- The core of a print head that slides across on two 8 mm rods.
- Datum: the filament's axis (x = 0, y = 0), with z = 0 midway between the rods. The rods run along x at y = 29, z = ±18.5.
- Four bronze bushes, 12 outside and 12 long, are pressed in with their outer ends at x = ±22.5. Each rod's pair must be in line, and the two pairs parallel.
- Four GT2 belt ends, 6 wide, arrive from both sides at y = 20, z = ±8.3, teeth toward +y, with up to 86 N each. Two flat clamps, 13 × 26, cover them at x = ±14.
- The hot end's plate mounts at y = 17.6 with M3 screws at x = 0, z = 0 and 15.5, and must come off without loosening the belts.
- A circuit board (M3 at z = ±8) goes on the far side. A home switch, held by M2 screws 6.5 apart at x = -17.35, stands on a face at y = 32.2. A cover above and a fan bracket below take M2.5 screws at x = ±6, y = 36.7.
- Low mass matters: it accelerates at 20 m/s². 1,500 a year.

The rods decide the process. Both bush seats must be parallel, so I mill the carriage from 6061 plate and ream each 12 mm seat right through in one set-up. The body is 41 wide, and the bushes stand out 2 mm at each end.

The belts need no separate anchors. Six grooves for each end, 2 mm apart and 0.5 deep, are milled into the back at y = 20.5, so 86 N is about 14 N a tooth. A rib between the belts, at y = 19.6, carries the clamps level with the belts' backs; they only keep the teeth in the grooves.

Three pads, 13 wide, rise to y = 17.6 between the clamps and carry the hot end's plate. The belts end beside the pads, under their own clamps, so the plate comes off and the belts stay tight. The plate's upper thread, at z = 15.5, breaks into the rod's bore after 5.6 mm, and the rod itself lies 7.7 mm down: a screw that used the lower thread's 9 mm here would jam against it. So the upper thread is only 7.5 deep, where it has just run out into the bore. Its screw must reach no more than 6 mm into the carriage, which leaves 1.7 mm to the rod, and the hole must be drilled and tapped before the bore is reamed, so that the reamer takes off the burr.

On the other side, a pocket down to y = 32.2 seats the switch. M2.5 threads in the top and bottom edges take a cover and a fan bracket.

The part in CadQuery (millimetres):

```python
"""Head carriage. The grooves in its back take the teeth of all four belt ends, under two clamps on its rib. The pads between the clamps carry the sensing plate."""

import cadquery as cq

PITCH = {2: 0.4, 2.5: 0.45, 3: 0.5, 4: 0.7, 5: 0.8, 6: 1}
TAP_DRILL = {2: 1.6, 2.5: 2.05, 3: 2.5, 4: 3.3, 5: 4.2, 6: 5}
BELT_PITCH = 2
ROD_Y = 201
ROD_Z = 18.5
HEAD_Y = 172
HEAD_W = 45
BUSH_D = 12
BUSH_Y = ROD_Y - HEAD_Y
CARRIAGE_W, CARRIAGE_Y, CARRIAGE_Z, RIB_Z = 41, (20.5, 39.5), (-28, 27.4), 4.5
CLAMP_Y, CLAMP_SCREW_Z, SEAT_W, SEAT_Z = 17.6, (0, 15.5), 13, 12  # the sensing plate sits on three pads, with the belts' lanes between them
RIB_Y = 19.6
BELT_CLAMP_X = 14
GRIP_W = 1.2
GRIP_DEPTH = 0.5
GRIP_Z = (4.8, 12.6)
EDGE_SCREWS = [(-6, 36.7), (6, 36.7)]  # for the cover above and the blower bracket below
SWITCH_Y, SWITCH_PITCH, SWITCH_POCKET, PLUNGER_TIP, PLUNGER_PUSH = 32.2, 6.5, (-11, 8.5), 5.9, 0.75  # it trips within 0.5
SWITCH_X = PLUNGER_TIP - PLUNGER_PUSH - HEAD_W / 2
HEAD_BOARD_SCREW_Z = (-8, 8)
SENSE_Z = (-14.5, 20)
LEFT_RIGHT = (1, -1)


def both(size):
    return -size / 2, size / 2


def block(xs, ys, zs):
    size = (xs[1] - xs[0], ys[1] - ys[0], zs[1] - zs[0])
    return cq.Workplane().box(*size, centered=False).translate((xs[0], ys[0], zs[0]))


def tapped(part, face, points, size, length):
    """Drills and threads holes at points on a face, given as a workplane that looks out of the part."""
    return (
        part.copyWorkplane(face)
        .pushPoints(points)
        .cboreHole(TAP_DRILL[size], size, length, length + 2 * PITCH[size])
    )


FIRST_TOOTH = 4  # each belt ends so many pitches from the head's middle
GRIP_X = range(FIRST_TOOTH * BELT_PITCH + 1, int(CARRIAGE_W / 2), BELT_PITCH)

carriage = block(both(CARRIAGE_W), CARRIAGE_Y, CARRIAGE_Z)
carriage = carriage.union(block(both(CARRIAGE_W), (RIB_Y, CARRIAGE_Y[0]), both(2 * RIB_Z)))
for zs in ((SENSE_Z[0], -SEAT_Z), both(2 * RIB_Z), (SEAT_Z, SENSE_Z[1])):
    carriage = carriage.union(block(both(SEAT_W), (CLAMP_Y, CARRIAGE_Y[0]), zs))

# belt grooves
carriage = carriage.cut(
    cq.Workplane("XZ", origin=(0, CARRIAGE_Y[0], 0))
    .pushPoints([(s * x, z) for s in LEFT_RIGHT for x in GRIP_X for z in both(sum(GRIP_Z))])
    .slot2D(GRIP_Z[1] - GRIP_Z[0], GRIP_W, 90)
    .extrude(-GRIP_DEPTH)
)

# switch pocket
carriage = carriage.cut(
    block((-CARRIAGE_W, SWITCH_POCKET[0]), (SWITCH_Y, CARRIAGE_Y[1]), both(2 * SWITCH_POCKET[1]))
    .edges("|Y")
    .fillet(2.5)
)

# rod bushes
carriage = (
    carriage.copyWorkplane(cq.Workplane("ZY", origin=(-CARRIAGE_W / 2, BUSH_Y, 0)))
    .pushPoints([(-ROD_Z, 0), (ROD_Z, 0)])
    .cskHole(BUSH_D, BUSH_D + 0.6, 90)
)

# screws in the back
clamp_face = cq.Workplane("XZ", origin=(0, CLAMP_Y, 0))
carriage = tapped(carriage, clamp_face, [(0, CLAMP_SCREW_Z[0])], 3, 9)
carriage = (
    carriage.copyWorkplane(clamp_face)
    .pushPoints([(0, CLAMP_SCREW_Z[1])])
    .hole(3, 7.5)  # runs out into the rod's bore, short of the rod; its screw reaches 6 at most
)
rib_face = cq.Workplane("XZ", origin=(0, RIB_Y, 0))
carriage = tapped(carriage, rib_face, [(x, 0) for x in both(2 * BELT_CLAMP_X)], 3, 7.5)

# screws in the front, as (z, x)
front = cq.Workplane("ZX", origin=(0, CARRIAGE_Y[1], 0))
carriage = tapped(carriage, front, [(z, 0) for z in HEAD_BOARD_SCREW_Z], 3, 6.5)
pocket_floor = cq.Workplane("ZX", origin=(0, SWITCH_Y, 0))
carriage = tapped(carriage, pocket_floor, [(z, SWITCH_X) for z in both(SWITCH_PITCH)], 2, 5)

# screws in the bottom, as (y, x), and in the top
bottom = cq.Workplane("YX", origin=(0, 0, CARRIAGE_Z[0]))
carriage = tapped(carriage, bottom, [(y, x) for x, y in EDGE_SCREWS], 2.5, 5.5)
top = cq.Workplane("XY", origin=(0, 0, CARRIAGE_Z[1]))
carriage = tapped(carriage, top, EDGE_SCREWS, 2.5, 5.5)

result = carriage
```
